In a wooden automaton this gear takes the motion from one cam stack to the other and also turns the crank that rocks a seesaw. Seen from the front, its two partners lie 24.25 mm to the left and right of its axis and 29.26 mm below it, 38 mm centre to centre; each has 19 involute teeth of module 2 and 20 degrees and is 3 mm thick, with its rear face level with this gear's. It sits on an 8 mm shaft with a flat 0.9 mm deep, between a spacer in front and a bearing plate 0.4 mm behind, and one tooth must be centred on the flat's side so that the partners can be mirror images; a jam puts 0.73 N m through it, and 3,000 are needed a year, with no glue or metal.

The centre distance of 38 mm at module 2 fits two wheels of 19 teeth, so this one has 19 as well.

It is laser-cut from 4 mm plywood, 1 mm wider than its partners, so the teeth keep most of their contact when the axles float endwise. In a jam the teeth carry 730 / 19 = 38 N. Over 3 mm of shared width that is 38 / (3 × 2 × 0.31), about 20 MPa at the root. The teeth are cut for 0.2 mm of backlash.

Four spokes 4 mm wide join a hub of 7 mm radius to the rim, and the corners of the openings are rounded to 2 mm. The rim keeps 2.5 mm of wood under the teeth.

The D-shaped bore is 0.1 mm tight on the shaft. Its flat faces the timed tooth, so the builder can't set the gear at a wrong angle.

The model, in build123d:

```python
"""Idler."""

import math
from build123d import *

THICK = 4
GRIP = 0.1  # the pressed bore is this much smaller than its shaft
FLAT = 0.9  # depth of the driving flats
MODULE, PRESSURE_ANGLE, BACKLASH = 2, 20, 0.2
TOOTH = (0.9, 1.25)  # addendum and dedendum in modules
CAM_GEAR_Z = 19
SPOKE_W = 4


def centres(*teeth):
    return MODULE * sum(teeth) / 2


def polar(r, degrees, about=(0, 0)):
    return about[0] + r * math.cos(math.radians(degrees)), about[1] + r * math.sin(math.radians(degrees))


SEAT_D = 8
IDLER_PHASE = 270  # a tooth straight down: the two cam gears are then mirror images, one piece turned over


def keyed_bore(d):
    """A D-shaped hole that is pressed onto a shaft's flat."""
    r = (d - GRIP) / 2
    chord = math.sqrt(r**2 - (r - FLAT) ** 2)
    with BuildLine(mode=Mode.PRIVATE) as rim:
        ThreePointArc((chord, FLAT - r), (0, r), (-chord, FLAT - r))
        Line((-chord, FLAT - r), (chord, FLAT - r))
    make_face(rim.edges(), mode=Mode.SUBTRACT)


def toothed_disc(teeth, phase, tooth=TOOTH, module=MODULE):
    """An involute gear with a tooth at the angle phase."""
    pitch, alpha = module * teeth / 2, math.radians(PRESSURE_ANGLE)
    base, tip, root = pitch * math.cos(alpha), pitch + tooth[0] * module, pitch - tooth[1] * module
    start = base if base - root > 0.3 else root  # below the base circle the flank is radial
    radii = (start, (start + tip) / 2, tip)

    def half_angle(r):
        roll = math.acos(min(base / r, 1))
        return math.degrees((math.pi * module - BACKLASH) / (4 * pitch) + math.tan(alpha) - alpha - math.tan(roll) + roll)

    edges = []
    for k in range(teeth):
        at = phase + k * 360 / teeth
        for side in (-1, 1):
            edges.append(Edge.make_three_point_arc(*[polar(r, at + side * half_angle(r)) for r in radii]))
            if start > root:
                edges.append(Edge.make_line(*[polar(r, at + side * half_angle(r)) for r in (root, base)]))
        edges.append(Edge.make_line(polar(tip, at - half_angle(tip)), polar(tip, at + half_angle(tip))))
        edges.append(Edge.make_line(polar(root, at + half_angle(root)), polar(root, at + 360 / teeth - half_angle(root))))
    make_face(edges)


def spoke_windows(count, width, hub_r, rim_r, phase):
    """The openings between straight spokes."""
    with BuildSketch(mode=Mode.PRIVATE) as openings:
        Circle(rim_r)
        Circle(hub_r, mode=Mode.SUBTRACT)
        with PolarLocations(rim_r / 2, count, phase):
            Rectangle(rim_r + 2, width, mode=Mode.SUBTRACT)
        fillet(openings.vertices(), 2)
    add(openings.sketch, mode=Mode.SUBTRACT)


teeth = CAM_GEAR_Z
phase = IDLER_PHASE
shaft_d = SEAT_D
thickness = THICK
spokes = 4

with BuildPart() as wheel:
    with BuildSketch():
        toothed_disc(teeth, phase)
        if spokes:
            spoke_windows(spokes, SPOKE_W, shaft_d / 2 + 3, centres(teeth) - 5, 45)
        keyed_bore(shaft_d)
    extrude(amount=thickness)

result = wheel.part
```
